- Outer body of a six-rotor drone; it keeps rain off the electronics. Datum: centre axis, arm plane z = 0, nose toward −y.
- Six arm sockets, 38.1 mm across, are bonded in every 60° from +x, between r = 150 and 183. M2.5 screws enter each from both sides at r = 174. Inside, round brackets that taper from 38 mm at r = 120 to 34 mm reach r = 144.
- A 172 × 170 mm plate is bonded below at z = −60. Parts on it reach r = 77. Its 5.7 mm screw heads stand at (55.5, 77.1), (64.5, 62.9), (−64.5, 77.1), (−55.5, 62.9) and these turned 180°.
- Above, a 267/258 mm foam ring seals the lid at z = 35 with 37 N. A 212 mm deck must pass. The lid's lock hooks under the front edge.
- Tail: 8 mm lamp at z = 0, 8 mm button 10° toward −x, two M3 hinge screws at ±3°, z = 21.
- 120 a year.

The body needs a closed round form with six hollow stubs, at a volume that will not pay for a large injection tool. Rotomoulding makes it as one hollow piece, and PA6 takes glue, which polyethylene hardly does. Nylon grows about 0.7 % with moisture, some 2.4 mm between opposite stub screws, so the shell is conditioned first and machined afterwards.

The wall is 3 mm and the body 286 mm across. The 43 mm stubs blend in with 10 mm radii and are bored to 38.5 mm, which leaves 0.2 mm of glue round the sockets and a 2.25 mm wall.

The floor opens to 158 mm, clear of everything within r = 77, and still leaves a land for the plate's glue. Eight 6.5 mm holes clear the screw heads. On top, an upstand rises 3 mm behind the foam to turn water away. It is flat at the nose, so the lock bears on a straight edge.

The part in FreeCAD (millimetres):

```python
"""Body shell."""

import math

import FreeCAD as App
import Part
from FreeCAD import Vector

ARMS = 6
ARM_ANGLES = [360 / ARMS * k for k in range(ARMS)]
M3_CLEAR = 3.4
M25_CLOSE = 2.6
WALL = 3
BODY_R, SIDE_R, KEEL_R, BELLY_Z, LAND_Z = 143, 70, 42, -60, 35
UPSTAND_D, UPSTAND_TOP, UPSTAND_ROOT = 242, 38, 1  # round the opening, behind the gasket: it turns rain away
STRIKE_Y, STRIKE_BLEND = -119.5, 20  # the upstand's flat at the nose, under whose rounded root the lock's tongue bears
FLOOR_OPENING, HEAD_WAY = 158, 6.5  # the belly plate closes them; none of the plate's own screws clamps nylon
STUB_D, STUB_END, STUB_BLEND, STUB_BORE, STUB_DEPTH = 43, 183, 10, 38.5, 46
HINGE_SCREW_RISE = 17.5
HINGE_SCREW_TURNS = (-3, 3)
LAMP_D, SWITCH_D, SWITCH_TURN = 8, 8, 10  # tail lamp and safety switch
JOINT_X = 189
STUB_SCREW_Z = -15
STRUT_Y = 70
BLOCK_X = 60
BLOCK_HOLES = [(-4.5, 7.1), (4.5, -7.1)]
BLOCKS = [(i * BLOCK_X, j * STRUT_Y) for j in (-1, 1) for i in (-1, 1)]
BLOCK_SCREWS = [(x + dx, y + dy) for x, y in BLOCKS for dx, dy in BLOCK_HOLES]
X_AXIS, Y_AXIS, Z_AXIS = Vector(1, 0, 0), Vector(0, 1, 0), Vector(0, 0, 1)


def polar(radius, angle):
    return radius * math.cos(math.radians(angle)), radius * math.sin(math.radians(angle))


def waist_point(rise, depth=0):
    """Radius and height on the body's side, where its normal rises by that angle, depth under its skin."""
    return Vector(0, BODY_R - SIDE_R, 0) + Vector(0, *polar(SIDE_R - depth, rise))


def on_tail(turn, rise=0):
    """A place on the body's side, so many degrees round from the tail, its z pointing out."""
    spot = App.Placement(waist_point(rise), App.Rotation(X_AXIS, rise - 90))
    return App.Placement(Vector(), App.Rotation(Z_AXIS, turn)) * spot


def on_arm(angle, reach):
    """A place on an arm's axis, so far from the body's, its z pointing out."""
    turn = App.Rotation(Z_AXIS, angle) * App.Rotation(Y_AXIS, 90)
    return App.Placement(Vector(*polar(reach, angle), 0), turn)


def hinge_screws():
    return [on_tail(turn, HINGE_SCREW_RISE) for turn in HINGE_SCREW_TURNS]


def tail_holes():
    return [(on_tail(0), LAMP_D + 0.2), (on_tail(SWITCH_TURN), SWITCH_D + 0.2), *[(screw, M3_CLEAR) for screw in hinge_screws()]]


def upstand(depth=0):
    """The upstand's outline, depth under its skin."""
    radius, blend, flat = UPSTAND_D / 2 - depth, STRIKE_BLEND - depth, STRIKE_Y + depth
    y = flat + blend
    x = math.sqrt((radius - blend) ** 2 - y ** 2)
    turn = math.degrees(math.atan2(y, x))
    dx, dy = polar(blend, (turn - 90) / 2)
    end_x, end_y = polar(radius, turn)
    return Part.Face(Part.Wire([
        Part.LineSegment(Vector(-x, flat, 0), Vector(x, flat, 0)).toShape(),
        Part.Arc(Vector(x, flat, 0), Vector(x + dx, y + dy, 0), Vector(end_x, end_y, 0)).toShape(),
        Part.Arc(Vector(end_x, end_y, 0), Vector(0, radius, 0), Vector(-end_x, end_y, 0)).toShape(),
        Part.Arc(Vector(-end_x, end_y, 0), Vector(-x - dx, y + dy, 0), Vector(-x, flat, 0)).toShape(),
    ]))


def body_form(depth=0, stub_end=STUB_END, top=UPSTAND_TOP):
    """The body with its six blended stubs and its upstand as one solid, depth under its skin."""
    dip = math.degrees(math.asin((BELLY_Z + KEEL_R) / (SIDE_R - KEEL_R)))
    rise = math.degrees(math.asin((LAND_Z - depth) / (SIDE_R - depth)))
    keel_centre = waist_point(dip, KEEL_R)
    keel = Vector(0, keel_centre.y, BELLY_Z + depth)
    keel_middle = keel_centre + Vector(0, *polar(KEEL_R - depth, (dip - 90) / 2))
    bilge = waist_point(dip, depth)
    land = waist_point(rise, depth)
    profile = Part.Wire([
        Part.Arc(keel, keel_middle, bilge).toShape(),
        Part.Arc(bilge, waist_point((dip + rise) / 2, depth), land).toShape(),
        Part.LineSegment(land, Vector(0, 0, land.z)).toShape(),
        Part.LineSegment(Vector(0, 0, land.z), Vector(0, 0, keel.z)).toShape(),
        Part.LineSegment(Vector(0, 0, keel.z), keel).toShape(),
    ])
    form = Part.Face(profile).revolve(Vector(), Z_AXIS, 360)

    stub = Part.makeCylinder(STUB_D / 2 - depth, stub_end - (BODY_R - SIDE_R))
    form = form.fuse([stub.transformed(on_arm(angle, BODY_R - SIDE_R).toMatrix()) for angle in ARM_ANGLES])
    form = form.makeFillet(STUB_BLEND + depth, [e for e in form.Edges if isinstance(e.Curve, Part.BSplineCurve)])

    outline = upstand(depth).translated(Vector(0, 0, land.z))
    form = form.fuse(outline.extrude(Vector(0, 0, top - land.z)))
    root = [
        e for e in form.Edges
        if all(abs(v.Z - land.z) < 1e-3 and math.hypot(v.X, v.Y) < UPSTAND_D / 2 + 1 for v in e.Vertexes)
    ]
    return form.makeFillet(UPSTAND_ROOT + depth, root)


shell = body_form().cut(body_form(WALL, STUB_END + WALL, UPSTAND_TOP + WALL))

bore = Part.makeCylinder(STUB_BORE / 2, STUB_DEPTH, Vector(0, 0, -STUB_DEPTH))
shell = shell.cut([bore.transformed(on_arm(angle, STUB_END).toMatrix()) for angle in ARM_ANGLES])

stub_screw = Part.makeCylinder(M25_CLOSE / 2, STUB_D + 1, Vector(0, -(STUB_D + 1) / 2, 0), Y_AXIS)
shell = shell.cut([stub_screw.transformed(on_arm(angle, JOINT_X + STUB_SCREW_Z).toMatrix()) for angle in ARM_ANGLES])

floor = [Part.makeCylinder(FLOOR_OPENING / 2, 2 * WALL, Vector(0, 0, BELLY_Z))]
floor += [Part.makeCylinder(HEAD_WAY / 2, 2 * WALL, Vector(x, y, BELLY_Z)) for x, y in BLOCK_SCREWS]
shell = shell.cut(floor)

shell = shell.cut([
    Part.makeCylinder(d / 2, 4 * WALL, Vector(0, 0, -2 * WALL)).transformed(spot.toMatrix())
    for spot, d in tail_holes()
])

result = shell
Part.show(result)
```
